We need the sheet that makes up a motor's wound core. A core is 71 sheets, about 25 mm high, so 35,500 sheets a year.

All sizes are from the motor's axis. Outside, 42 magnets, each 6.5 mm wide, turn on an inner radius of 55.5 mm and give about 0.9 T; the air gap is 0.5 mm. Inside, the core is glued on a tube of 69.94 mm diameter with a round keyway, radius 5.5 mm, centred 39.3 mm out. The core passes 10 N m to it.

There are 36 coils, one to a tooth, each of 16 turns. The wire is 0.9 mm over its enamel, laid at 0.95 mm pitch through the slot's mouth, over a thin liner. Lead joints stand on the core's end between radii 36.7 and 41.8 mm. The field alternates at 46 Hz at rated speed.

The alternating field calls for thin, insulated sheets, and 71 of them in 25 mm makes each 0.35 mm. M270-35A comes with a varnish that insulates and bonds the stack. At 35,500 a year a progressive die pays.

- The outside is 110 mm, for the 0.5 mm gap.
- The teeth are parallel and 4 mm wide. A magnet's flux gives 0.9 × 6.5 / 4 = 1.5 T in them.
- The slots run from radius 42 to 53.2 mm. That depth of 11.2 mm takes eleven turns side by side at 0.95 mm; the other five lie over them at the wide outer end.
- The shoes leave a 2 mm mouth, through which the 0.9 mm wire can be laid.
- The yoke is 7 mm deep. The flux needs less, but the lead joints need that ledge.
- A round key with 0.1 mm of play fixes the angle, and the glue over the bore carries the torque.

CAD program (FreeCAD, mm):

```python
"""Lamination."""

import FreeCAD as App
import Part
from FreeCAD import Vector

SLOTS = 36
STATOR_D, STATOR_BORE = 110, 70
SHEET = 0.35
YOKE_R, SHOE_R = 42, 53.2
TOOTH, SLOT_OPENING, SHOE_TIP, SLOT_FILLET = 4, 2, 0.9, 0.4
KEY_D, KEY_DEPTH, KEY_PLAY = 11, 1.2, 0.1
INSULATOR_BORE = 73
KEY_R = STATOR_BORE / 2 - KEY_DEPTH + KEY_D / 2


def slot_outline():
    """The corners of a slot on the +x axis, from outside round to outside."""
    turn = App.Rotation(Vector(0, 0, 1), 180 / SLOTS)
    flank = [turn.multVec(Vector(r, -TOOTH / 2, 0)) for r in (SHOE_R, YOKE_R)]
    side = [Vector(STATOR_D / 2 + 1, SLOT_OPENING / 2, 0), Vector(STATOR_D / 2 - SHOE_TIP, SLOT_OPENING / 2, 0), *flank]
    return side + [Vector(p.x, -p.y, 0) for p in reversed(side)]


def toothed_disc(bore):
    points = slot_outline()
    slot = Part.Face(Part.makePolygon(points + points[:1])).extrude(Vector(0, 0, SHEET))
    # the upright edges at the yoke and under the shoes
    corners = [e for e in slot.Edges if e.BoundBox.ZLength > SHEET / 2 and e.CenterOfMass.x < SHOE_R]
    slot = slot.makeFillet(SLOT_FILLET, corners)
    slots = [slot.rotated(Vector(0, 0, 0), Vector(0, 0, 1), i * 360 / SLOTS) for i in range(SLOTS)]
    disc = Part.makeCylinder(STATOR_D / 2, SHEET)
    return disc.cut(slots + [Part.makeCylinder(bore / 2, SHEET)])


disc = toothed_disc(STATOR_BORE)
key = Part.makeCylinder(KEY_D / 2 - KEY_PLAY, SHEET, Vector(KEY_R, 0, 0))
key = key.common(Part.makeCylinder(INSULATOR_BORE / 2, SHEET))
lamination = disc.fuse(key).removeSplitter()

result = lamination
Part.show(result)
```
